- Joins a motor's crank to the lever of a robot arm, 115 mm between parallel pins.
- Datum: the link's middle plane and the line between the pins.
- On each pin sit two ball bearings, 16 mm outside and 5 mm wide, a preloaded pair whose outer rings are 2 mm apart.
- Load: up to 1,850 N, push and pull.
- At one end of travel the arm's hub, 37 mm across, comes alongside. Its centre is then 46 mm along the line from the arm's pin and 19.5 mm to one side. Its end face lies 2.5 mm from the middle plane, with a 21.5 mm disc and a screw head standing out further.
- The drive may have no play.
- 900 a year, dry indoor use.

A straight bar 11 mm wide would pass 14 mm from the hub's centre and rub on its face, which reaches out to 18.5 mm. So the bar bows 14 mm away from the hub and clears it by about 9 mm.

The bow costs strength. At 1,850 N its middle bends with 26 N m. An 11 × 5 mm section has 101 mm³, so bending and pull together give about 290 MPa. That calls for 42CrMo4, hardened and tempered. Investment casting gives the curved bar and both eyes in one piece, with little left to machine.

The eyes are 19 mm across and 12 mm wide, which leaves 1.5 mm round the bearings. A 2 mm rib between the two seats of each eye sets the outer rings apart. All four seats are cut in one set-up, so that the pins stay parallel, and are ground after hardening. The bar blends into the eyes with 1.5 mm fillets. Nickel plating keeps rust off.

CAD program (build123d, mm):

```python
"""Drive link."""

from functools import cache
from build123d import *

LINK_L = 115
LINK_EYE_D = 19
LINK_EYE_W = 12
LINK_W = 11
LINK_T = 5
LINK_BOW = 14
LINK_BEARING = (8, 16, 5)
LINK_RIB = (14.4, LINK_EYE_W - 2 * LINK_BEARING[2])
TIGHT = 0.01


def section(points, plane=Plane.XZ):
    """A closed outline through (r, z) points; a third number chamfers that corner."""
    path = []
    for before, here, after in zip([points[-1], *points], points, [*points[1:], points[0]]):
        at = Vector(*here[:2])
        path += [at + (Vector(*other[:2]) - at).normalized() * here[2] for other in (before, after)] if len(here) > 2 else [at]
    with BuildSketch(plane) as sketch:
        with BuildLine():
            Polyline(*path, close=True)
        make_face()
    return sketch.sketch


def bearing_seat(bore, width, rib=None):
    """The bore for one bearing, or for two with a rib (bore, width) between their outer rings."""
    r = bore / 2
    half = ([(rib[0] / 2, rib[1] / 2), (r, rib[1] / 2)] if rib else []) + [(r, width / 2 - 0.3), (r + 0.3, width / 2), (0, width / 2)]
    return section([*[(r, -z) for r, z in half[::-1]], *half])


@cache
def link_casting():
    with BuildPart() as link:
        with BuildSketch():
            with BuildLine():
                for s in (-1, 1):
                    ThreePointArc((0, s * LINK_W / 2), (LINK_L / 2, s * LINK_W / 2 - LINK_BOW), (LINK_L, s * LINK_W / 2))
                for x in (0, LINK_L):
                    Line((x, -LINK_W / 2), (x, LINK_W / 2))
            make_face()
        extrude(amount=LINK_T / 2, both=True)
        fillet(link.edges().filter_by(GeomType.CIRCLE), 0.8)
        with Locations((0, 0), (LINK_L, 0)):
            Cylinder(LINK_EYE_D / 2, LINK_EYE_W, rotation=(0, 0, 90))
        fillet([e for e in link.edges() if e.length < 2 * LINK_W and e.bounding_box().size.Z < LINK_T], 1.5)  # the bar blends into its eyes
        fillet([e for e in link.edges() if abs(e.center().Z) > LINK_EYE_W / 2 - 0.1], 0.5)
    return link.part


@cache
def make_drive_link():
    with BuildPart() as link:
        add(link_casting())
        with Locations((0, 0), (LINK_L, 0)):
            add(revolve(bearing_seat(LINK_BEARING[1] - TIGHT, LINK_EYE_W, LINK_RIB), Axis.Z, mode=Mode.PRIVATE), mode=Mode.SUBTRACT)
    return link.part


result = make_drive_link()
```
